- Purpose: rub on the hub of a belt tensioner's swinging arm, harder as the spring winds up. It also seats the spring and takes the arm's rear thrust.
- Datum: pivot axis; it lies on a steel plate at z = 0.
- Hub: 26 mm outside and 22.8 mm inside at its end, z = 1.6, widening outside by 2.5 degrees a side further up. Leave it 0.4 mm of end play.
- Pivot tube: fixed in the plate and standing up through the hub, 20.5 mm outside, with a 0.6 mm fillet at the plate. Clear it.
- Spring: 2.8 mm wire, 35.5 mm mean diameter, left-hand, 3.2 mm pitch, lowest wire centre at z = 2.6. Its leg leaves along +x and is fixed in the plate.
- The leg's reaction pushes the first coil toward +y with 46 to 101 N.
- The arm's skirt, 43.8 mm inside, starts at z = 6. Dust must not pass under it easily.
- Runs dry, -40 to 120 °C.
- 300,000 a year.

The coil's sideways push is a ready source of friction, because it rises with torque. A pad at -y, 7 mm wide, meets the inside of the first coil. It passes the push to a sleeve round the hub. At 76 N and a friction of 0.2, this gives 0.2 x 76 x 13 = 0.2 Nm.

PA6 runs dry on the hub and is moulded in one piece; its wear at 120 °C is to be tested. The sleeve's bore is 26.5 mm and opens by the hub's own 2.5 degrees, so that it bears along its height.

The 1.2 mm floor leaves the 0.4 mm of end play. It runs in to 22.4 mm, under the whole end of the hub, for 123 mm² of thrust face. The coil's push shifts it by the sleeve's 0.25 mm of play, which leaves 11.2 - 0.25 - 10.85 = 0.1 mm to the fillet at the pivot tube's foot. Wear of the sleeve uses this up, so the wear test must also show that the floor stays clear. The outer wall is 8 mm high and overlaps the skirt by 2 mm. A notch in it lets the leg out, and the leg keeps the damper from turning. Opposite, a small rest supports the rising coil.

The part in CadQuery (millimetres):

```python
"""Damper. The spring's leg leaves toward +x; a quarter turn on, the first coil bears on a pad and presses the sleeve on the hub."""

import math
import cadquery as cq

DRAFT, CORE_DRAFT, CAST_EDGE = 1.5, 2.5, 0.5
DAMPER_WALL, DAMPER_D, DAMPER_RIM_H = 1.2, 42.2, 8
SLEEVE_D, SLEEVE_H, SLEEVE_PLAY = 29.4, 9, 0.5
FLOOR_BORE = 22.4  # the floor runs in under the hub as its rear thrust face
PAD_W, PAD_H, NOTCH_W, NOTCH_Y = 7, 4.5, 5.6, -1.2
WIRE = 2.8
COIL_D = 35.5
COIL_PITCH = 3.2
LEG_BEND_R = 5.6
REST_W = 2  # the rest opposite the leg seats the first coil square
LEG_ANGLE = math.degrees(math.asin(LEG_BEND_R / (COIL_D / 2 + LEG_BEND_R)))  # from a leg to the coil's end
REST_H = (180 - LEG_ANGLE) / 360 * COIL_PITCH
HUB_D = 26


def slope(height, angle):
    return height * math.tan(math.radians(angle))


def drafted(x, y, width, start, end, angle=DRAFT, edge=CAST_EDGE):
    """A prism that narrows by the draft angle from one height to the other, where its edge is rounded."""
    plane = cq.Plane(origin=(x, y, start), xDir=(1, 0, 0), normal=(0, 0, math.copysign(1, end - start)))
    prism = cq.Workplane(plane).rect(width, width).extrude(abs(end - start), taper=angle)
    return prism.edges(">Z" if end > start else "<Z").fillet(edge)


bore, sleeve, rim, lean = (HUB_D + SLEEVE_PLAY) / 2, SLEEVE_D / 2, DAMPER_D / 2, 0.1
damper = (
    cq.Workplane("XZ")
    .polyline([
        (FLOOR_BORE / 2, 0), (rim, 0), (rim - lean, DAMPER_RIM_H), (rim - DAMPER_WALL + lean, DAMPER_RIM_H),
        (rim - DAMPER_WALL, DAMPER_WALL), (sleeve, DAMPER_WALL), (sleeve - lean, SLEEVE_H),
        (bore + slope(SLEEVE_H - DAMPER_WALL, CORE_DRAFT), SLEEVE_H), (bore, DAMPER_WALL), (FLOOR_BORE / 2, DAMPER_WALL),
    ])
    .close()
    .revolve(360, (0, 0, 0), (0, 1, 0))
    .edges("%CIRCLE")
    .filter(lambda e: abs(e.Center().z - DAMPER_WALL) < 0.01 and e.radius() > sleeve - 0.01)
    .fillet(DAMPER_WALL / 2)
)

pad_in = sleeve - 0.5
pad_out = (COIL_D - WIRE + SLEEVE_PLAY) / 2 + slope(WIRE / 2 + COIL_PITCH / 4, 1)
y_in, y_out = (-math.sqrt(r**2 - (PAD_W / 2) ** 2) for r in (pad_in, pad_out))
pad = (
    cq.Workplane("XY", origin=(0, 0, DAMPER_WALL))
    .moveTo(-PAD_W / 2, y_out)
    .threePointArc((0, -pad_out), (PAD_W / 2, y_out))
    .lineTo(PAD_W / 2, y_in)
    .threePointArc((0, -pad_in), (-PAD_W / 2, y_in))
    .close()
    .extrude(PAD_H, taper=1)
)

rest = (
    cq.Workplane("XY", origin=(-COIL_D / 2, 0, DAMPER_WALL))
    .rect(WIRE, REST_W)
    .extrude(REST_H, taper=DRAFT)
)

notch = drafted(rim, NOTCH_Y, NOTCH_W, DAMPER_RIM_H, DAMPER_WALL)

result = damper.union(pad).union(rest).cut(notch)
```
